Needed: 1,000 gears a year for the first axis of a robot arm. The gear passes the motor's torque to a reducer whose centre must stay open for cables.

Take the end face of the reducer's input hub as z 0. The hub is 72 mm across, with a 50 mm spigot 6 mm high and six M5 threads on a 61 mm circle. The motor pinion has 28 teeth, module 1, 20°, and its axis is 64 mm away. Its teeth cover z -0.5 to 12. The room round the gear is 110 mm in diameter and ends at z 15.

The worst torque is 34 N m, in both directions, at up to 1,280 rpm in grease. Play in the mesh shows at the tool, so keep it near 0.08 mm.

A 64 mm centre distance and a 28-tooth pinion leave 100 teeth of module 1. The tip circle is 102 mm, inside the 110 mm room.

34 N m at a 50 mm radius is 680 N on the teeth. With 12 mm of face and a Lewis factor of 0.45 that bends them at 680 / (12 x 1 x 0.45) = 126 MPa. The load reverses and the gear runs for years, so it is hobbed in 16MnCr5, case-hardened and ground. The teeth are thinned for 0.08 mm of backlash in the pair.

The gear is a flat ring with a 50 mm bore that centres on the hub's spigot. Six screws clamp it; a key would need a longer hub and add play. Their heads sink into 9 mm counterbores, 5.5 mm deep, so nothing stands above the gear. All holes are drilled before hardening.

The part in CadQuery (millimetres):

```python
"""Centre gear."""

from math import acos, cos, degrees, pi, radians, sin, tan
import cadquery as cq

LEAD_IN = 0.5
BACKLASH = 0.08
CLEARANCE = 5.5
COUNTERBORE = 9

J1_TEETH = (28, 100)
GEAR_W = 12
CENTRE_GEAR_BORE = 50
CENTRE_GEAR_CIRCLE = 61
GRIP = 6.5  # from the screw's head to the first thread


def polar(radius, angle):
    return radius * cos(radians(angle)), radius * sin(radians(angle))


def gear_outline(teeth, module=1):
    """Involute teeth of 20 degrees, the first on the u axis."""
    pitch = module * teeth / 2
    base, root, tip = pitch * cos(radians(20)), pitch - 1.25 * module, pitch + module
    involute = lambda r: tan(acos(min(base / r, 1))) - acos(min(base / r, 1))
    half = lambda r: degrees((pi * module - BACKLASH) / 4 / pitch + involute(pitch) - involute(r))
    outline = cq.Workplane("XY").moveTo(*polar(root, -half(root)))
    for k in range(teeth):
        at = k * 360 / teeth
        rising = [polar(r, at - half(r)) for r in (root, pitch, tip)]
        falling = [polar(r, at + half(r)) for r in (tip, pitch, root)]
        if k:
            outline = outline.lineTo(*rising[0])
        outline = (
            outline.threePointArc(rising[1], rising[2])
            .lineTo(*falling[0])
            .threePointArc(falling[1], falling[2])
        )
    return outline.close()


# Toothed blank with its bore
gear = (
    gear_outline(J1_TEETH[1])
    .extrude(GEAR_W)
    .faces(">Z")
    .workplane(origin=(0, 0, GEAR_W))
    .hole(CENTRE_GEAR_BORE)
)

# Lead-in at both ends of the bore
reach = CENTRE_GEAR_BORE / 2 + 1
gear = (
    gear.edges("%CIRCLE")
    .edges(cq.selectors.BoxSelector((-reach, -reach, -1), (reach, reach, GEAR_W + 1), boundingbox=True))
    .chamfer(LEAD_IN)
)

# Counterbored screw holes
result = (
    gear.faces(">Z")
    .workplane(origin=(0, 0, GEAR_W))
    .polarArray(CENTRE_GEAR_CIRCLE / 2, 0, 360, 6)
    .cboreHole(CLEARANCE, COUNTERBORE, GEAR_W - GRIP)
)
```
